Between the crank shaft and the speed regulator of a clockwork toy sits one step-up wheel; design it for 200,000 a year. Levels in mm along its axis, from the gear case's outer back.

It turns in two 1.7 holes, at levels 0 to 1 and 4.9 to 5.9. An acetal wheel of 32 teeth, module 0.3, 20°, 6.0 away, drives it four times as fast as itself, at levels 1.25 to 2.35. It drives an acetal pinion of 8 teeth, 5.1 away, 3.25 times as fast, at levels 2.35 to 4.8; a star of 3.1 tip radius turns below that pinion. The driving wheel also has a pinion above it, 1.55 tip radius. Centres may open by 0.1. Pinions in this train are shifted outward by 0.3 module, wheels inward. It makes 8 turns a second, with at most 0.45 N mm.

At eight turns a second and under half a newton on the teeth, wear and friction matter more than strength. Both neighbours are acetal, so this wheel is nylon: unlike plastics run better together.

The ratios give 8 teeth below and 26 above. I let the lower pinion run up to level 2.65, where the wheel begins. That puts the wheel 0.3 mm above the 32-tooth one, which it overlaps in plan. The wheel's face is 1.1 mm and its tips are 0.07 mm longer than standard, to stay in mesh as the centres open.

Journals of 1.6 mm leave 0.1 mm of play. A 2.6 mm shoulder above the wheel and the pinion's own end below keep it 0.1 mm clear of both walls. It is injection moulded in one piece, with the gate on the end of a journal, away from every running face.

The part in CadQuery (millimetres):

```python
"""Third wheel. ."""

import math
import cadquery as cq

POINT = 0.2  # on the ends of thin shafts and pins
CASE_WALL = 1
GEAR_ROOM_TOP = 4.9
SPRING_FLOOR = GEAR_ROOM_TOP + CASE_WALL
HIGH_LEVEL = 2.65
FACE_W = 1.1
MODULE, PRESSURE_ANGLE, SHIFT, BACKLASH = 0.3, 20, 0.3, 0.06
LONG_TOOTH = 0.07  # on the wheels' tips and off the pinions' roots: the contact ratio stays 1.2 while the centres open by 0.1
THIRD_TEETH = 26
PINION_TEETH = 8
PINION_TIP_R = 1.55
JOURNAL_D = 1.6
SHOULDER_D = 2.6


def polar(r, angle):
    return (r * math.cos(math.radians(angle)), r * math.sin(math.radians(angle)))


def slope(angle):
    return math.tan(math.radians(angle))


def gear_outline(teeth, level):
    """Involute teeth, the first on +x; pinions are shifted outward, with radial flanks below the base circle, and wheels inward."""
    pinion = teeth == PINION_TEETH
    shift = SHIFT if pinion else -SHIFT
    pitch = MODULE * teeth / 2
    base, root = pitch * math.cos(math.radians(PRESSURE_ANGLE)), pitch - MODULE * (1.25 - shift) - (LONG_TOOTH if pinion else 0)
    tip = PINION_TIP_R if pinion else pitch + MODULE * (1 + shift) + LONG_TOOTH
    thickness = MODULE * (math.pi / 2 + 2 * shift * slope(PRESSURE_ANGLE)) - BACKLASH / 2
    involute = lambda r: math.sqrt(max(r / base, 1) ** 2 - 1) - math.acos(min(base / r, 1))
    half = lambda r: math.degrees(thickness / 2 / pitch + involute(pitch) - involute(r))
    middle = (base + tip) / 2
    outline = cq.Workplane("XY", origin=(0, 0, level)).moveTo(*polar(base, -half(base)))
    for turn in (360 * k / teeth for k in range(teeth)):
        following = turn + 360 / teeth - half(base)
        outline = (
            outline.threePointArc(polar(middle, turn - half(middle)), polar(tip, turn - half(tip)))
            .lineTo(*polar(tip, turn + half(tip)))
            .threePointArc(polar(middle, turn + half(middle)), polar(base, turn + half(base)))
            .lineTo(*polar(root, turn + half(base)))
            .lineTo(*polar(root, following))
        )
        if turn < 360 * (teeth - 1) / teeth:
            outline = outline.lineTo(*polar(base, following))
    return outline.close()


LOW_SHOULDER, HIGH_SHOULDER = CASE_WALL + 0.1, GEAR_ROOM_TOP - 0.1

journals = (
    cq.Workplane("XY", origin=(0, 0, 0.1))
    .circle(JOURNAL_D / 2)
    .extrude(SPRING_FLOOR - 0.2)
    .faces("<Z or >Z")
    .edges()
    .chamfer(POINT)
)
shoulder = cq.Workplane("XY", origin=(0, 0, HIGH_LEVEL)).circle(SHOULDER_D / 2).extrude(HIGH_SHOULDER - HIGH_LEVEL)
pinion = gear_outline(PINION_TEETH, LOW_SHOULDER).extrude(HIGH_LEVEL - LOW_SHOULDER)
wheel = gear_outline(THIRD_TEETH, HIGH_LEVEL).extrude(FACE_W)

result = journals.union(shoulder).union(pinion).union(wheel)
```
